The fixed internal gear of a planetary stage in a torque-measuring screwdriver. It must pass its whole reaction to a hub above it, and nothing to the case around it. z = 0 is its lower end.

- Three planets: module 0.4, 20 degrees, 30 teeth, shift -0.3, on a circle of 8.4 mm radius, from z = 0.75 to 8.75. The stage needs 72 teeth here. The planets enter from below and have to find their gaps.
- Case bore: 32 mm.
- Hub: a 29.77 mm spigot from z = 11.7 to 17, with a shoulder on this part's upper end. Two opposed radial pins of 2 mm join them at z = 13.7.
- Torque: 4.3 N·m, with about 400 MPa of contact pressure on the teeth.
- Greased. 200 a year; we can't regrind internal teeth.

Teeth that can't be reground must not be hardened after cutting, because a thin ring would warp. At 400 MPa they don't need it: 42CrMo4 as sold, about 30 HRC, carries that.

I turn a sleeve 31.6 mm across and 17 mm long and broach the teeth right through. For that the upper bore is 29.8 mm, just wider than the 29.56 mm tooth roots, so the broach runs out freely. The same bore centres the hub.

The toothed length is 9.5 mm and covers the planets by 0.75 mm at each end. A 0.7 mm chamfer on the lower ends of the teeth leads the planets in.

Outside, 0.2 mm all round keeps the sleeve off the case, so no torque leaks past the hub. Each pin bears 4,300 / (2 x 15.3) = 140 N. On the 0.9 mm wall that is 78 MPa.

CAD program (build123d, mm):

```python
"""Ring gear."""

import math
from build123d import *

PIN_D = 2
MODULE = 0.4
RING_TEETH = 72
SHIFT = 0.3
BACKLASH = 0.03
TOOTH_LEAD = 0.7
RING_D = 31.6
RING_FACE = 9.5
RING_ROOM_D = 29.8
RING_L = 17
RING_PIN_Z = 13.7


def polar(r, *angles):
    return [(r * math.cos(math.radians(a)), r * math.sin(math.radians(a))) for a in angles]


def facing(at, way, x_dir=None):
    """A place whose +z points that way."""
    return Location(Plane(origin=at, x_dir=x_dir, z_dir=way))


def stepped(z, *rows, edge=0.3, bore=False):
    """(diameter, z) points of a shaft or bore from rows of (diameter, up to z), with a lead-in on each outer corner."""
    sign, points = -1 if bore else 1, []
    for k, (d, top) in enumerate(rows):
        drops = [sign * (d - rows[j][0]) / 2 if 0 <= j < len(rows) else 9 for j in (k - 1, k + 1)]
        low, high = [min(edge, round(drop / 2, 1)) if drop >= 0.2 else 0 for drop in drops]
        points += [(d - 2 * sign * low, z), (d, z + low)] if low else [(d, z)]
        points += [(d, top - high), (d - 2 * sign * high, top)] if high else [(d, top)]
        z = top
    return points


def turned(outside, inside=None):
    """The half section between two (diameter, z) contours."""
    inside = inside or [(0, outside[0][1]), (0, outside[-1][1])]
    with BuildSketch(Plane.XZ) as section:
        Polygon(*[(d / 2, z) for d, z in outside + inside[::-1]], align=None)
    return section.sketch


def flank(teeth, shift, inner, outer, backlash):
    """(radius, degrees from the tooth's middle) up an involute flank of 20 degrees."""
    pitch_r, pressure = MODULE * teeth / 2, math.radians(20)
    base_r = pitch_r * math.cos(pressure)
    half = (MODULE * (math.pi / 2 + 2 * shift * math.tan(pressure)) - backlash) / (2 * pitch_r) + math.tan(pressure) - pressure
    radii = [inner + (outer - inner) * k / 4 for k in range(5)]
    return [(r, math.degrees(half - math.tan(a) + a)) for r in radii for a in [math.acos(min(base_r / r, 1))]]


def gear_flank(teeth, shift, internal=False):
    pitch_r = MODULE * (teeth / 2 + shift)
    if internal:
        return flank(teeth, shift, pitch_r - MODULE, pitch_r + 1.25 * MODULE, -BACKLASH)
    return flank(teeth, shift, pitch_r - 1.25 * MODULE, pitch_r + MODULE, BACKLASH)


def gear(teeth, shift, internal=False):
    """A wheel with a tooth on +x; for an internal gear, the room inside it."""
    side, step = gear_flank(teeth, shift, internal), 360 / teeth
    with BuildSketch() as wheel:
        with BuildLine():
            for k in range(teeth):
                rise, fall = ([polar(r, k * step + way * a)[0] for r, a in side[::-way]] for way in (-1, 1))
                Spline(*rise)
                RadiusArc(rise[-1], fall[0], -side[-1][0])
                Spline(*fall)
                RadiusArc(fall[-1], polar(side[0][0], (k + 1) * step - side[0][1])[0], -side[0][0])
        make_face()
    return wheel.sketch


RING = stepped(0, (RING_D, RING_L), edge=0.2)
RING_TIP_D = 2 * gear_flank(RING_TEETH, -SHIFT, True)[0][0]
RING_INSIDE = [(RING_TIP_D + 2 * TOOTH_LEAD, 0), (RING_TIP_D, TOOTH_LEAD), *stepped(0, (RING_TIP_D, RING_FACE), (RING_ROOM_D, RING_L), edge=0, bore=True)[1:]]
RING_PHASE = 180 / RING_TEETH
RING_PINS = [facing((way * RING_D / 2, 0, RING_PIN_Z), (-way, 0, 0)) for way in (-1, 1)]

with BuildPart() as wheel:
    revolve(turned(RING, RING_INSIDE))
    extrude(Rot(Z=RING_PHASE) * gear(RING_TEETH, -SHIFT, True), amount=RING_FACE, dir=(0, 0, 1), mode=Mode.SUBTRACT)
    with Locations(RING_PINS[0]):
        Hole(PIN_D / 2)

result = wheel.part
```
